Round ears decorate the sides of a toy robot's head, and each also stops a raised arm.

1. The head has a flat on each side. Its wall there is 2.0 mm thick, with a 4.4 mm hole formed half in the front shell and half in the back shell. The ear goes in before the shells close.
2. The ear must stay on when a child pulls it with 90 N for ten seconds. No glue.
3. A black mask ends round the ear in an arc 15.3 mm across, on the hole's axis; the ear should fill it.
4. The arm's fist passes 1.6 mm outside the flat and must land on the ear.
5. It may stand out by at most 6 mm, without sharp edges.

Both sides take the same piece: 400,000 a year.

As the hole opens along the seam, the ear can carry its own retainer. I give it a 4.2 mm stem with an 8 mm flange inside the wall. Once the shells are closed, the flange overlaps the hole's edge by 1.8 mm all round and can't pass. A 90 N pull puts 90/13.9 = 6.5 MPa in the stem, which ABS bears easily.

Between button and flange there is about 2.15 mm for the 2.0 mm wall, so the shells close without force and the ear hardly rattles. The button is 15 mm across, 0.15 mm inside the mask's arc. It stands 3.7 mm out, enough to catch the fist, and its domed face runs into a rounded edge.

The shape is fully round, so one piece fits either side and needs no orientation. The groove behind the button would lock in a mould that opened along the stem, so the mould parts through the axis.

The part in FreeCAD (millimetres):

```python
"""Ear. A domed button; the head's seam closes on its stem. Z points outward from the ear's seat."""

import FreeCAD as App
import Part
from FreeCAD import Vector

WALL = 2.0
EAR_D = 15
EAR_THICK = 3.7
EAR_STEM_D, EAR_FLANGE_D = 4.2, 8


def tangent_arc(start, end, tangent):
    """Arc from start to end that leaves start along tangent."""
    chord = end - start
    to_mid = Vector(tangent).normalize() + Vector(chord).normalize()
    mid = start + to_mid * (chord.dot(chord) / (2 * to_mid.dot(chord)))
    return Part.Arc(start, mid, end).toShape()


r, stem, flange = EAR_D / 2, EAR_STEM_D / 2, EAR_FLANGE_D / 2
back = [
    Vector(0, 0, EAR_THICK),
    Vector(0, 0, -WALL - 1.5),
    Vector(flange, 0, -WALL - 1.3),
    Vector(flange, 0, -WALL - 0.1),
    Vector(stem, 0, -WALL),
    Vector(stem, 0, 0.15),
    Vector(r, 0, 0.25),
    Vector(r, 0, EAR_THICK - 2.2),
]
edge_end = Vector(r - 1.4, 0, EAR_THICK - 0.6)
edge = tangent_arc(back[-1], edge_end, Vector(0, 0, 1))
dome = tangent_arc(back[0], edge_end, Vector(1, 0, -0.02))

profile = Part.Face(Part.Wire(Part.makePolygon(back).Edges + [edge, dome]))
ear = profile.revolve(Vector(0, 0, 0), Vector(0, 0, 1), 360)

result = ear
Part.show(result)
```
